Needed: a spacer that holds an idler's ball bearing at the right height over its arm, 800 a year.

Datum is the arm's top face. The lower face of the bearing, a 608 (8 x 22 x 7 mm, inner ring about 12 mm across), must lie at 11.5 mm. An M8 screw runs through bearing and spacer into the arm and clamps them with about 6 kN. The idler turns with the bearing's outer ring. Its lower face is at 8.5 mm, and below the bearing it has a 22 mm bore. The belt pulls sideways with up to 100 N at 15 mm height. Dry surroundings.

Only the bearing's inner ring may be clamped, while the foot should be broad enough to stand firmly on the arm. So the pillar has two diameters: an 18 mm body and a 12 mm nose that meets the inner ring alone.

The nose is 4 mm long. The body then ends at 7.5 mm, 1 mm below the turning idler, and the nose stands inside the idler's bore with 5 mm all round. Total length is 11.5 mm, and the 8.2 mm hole passes the screw.

The nose is the weakest section: 6000 N on 60 mm² is 100 MPa, well within 6061-T6. The sideways moment, 100 N x 15 mm, is small beside that clamping.

It is turned from bar and parted off.

The model, in build123d:

```python
"""Short pillar."""

from build123d import *

LOW_TEETH = 21.5
ARM_T = 12
IDLER_BEARING = 2


def outline(points, plane=Plane.XY):
    """A sketch through corners (u, v) or (u, v, radius)."""
    with BuildSketch() as sketch:
        with BuildLine():
            Polyline(*[p[:2] for p in points], close=True)
        make_face()
        for u, v, radius in (p for p in points if len(p) == 3):
            fillet(sketch.vertices().sort_by_distance((u, v, 0))[0], radius)
    return sketch.sketch.moved(plane.location)


def turned(*points):
    """Revolves a half section of (radius, z) about Z."""
    revolve(outline(points, Plane.XZ), Axis.Z)


length = LOW_TEETH + IDLER_BEARING - ARM_T

with BuildPart() as part:
    turned((4.1, 0), (8.5, 0), (9, 0.5), (9, length - 4), (6, length - 4), (6, length), (4.1, length))

result = part.part
```
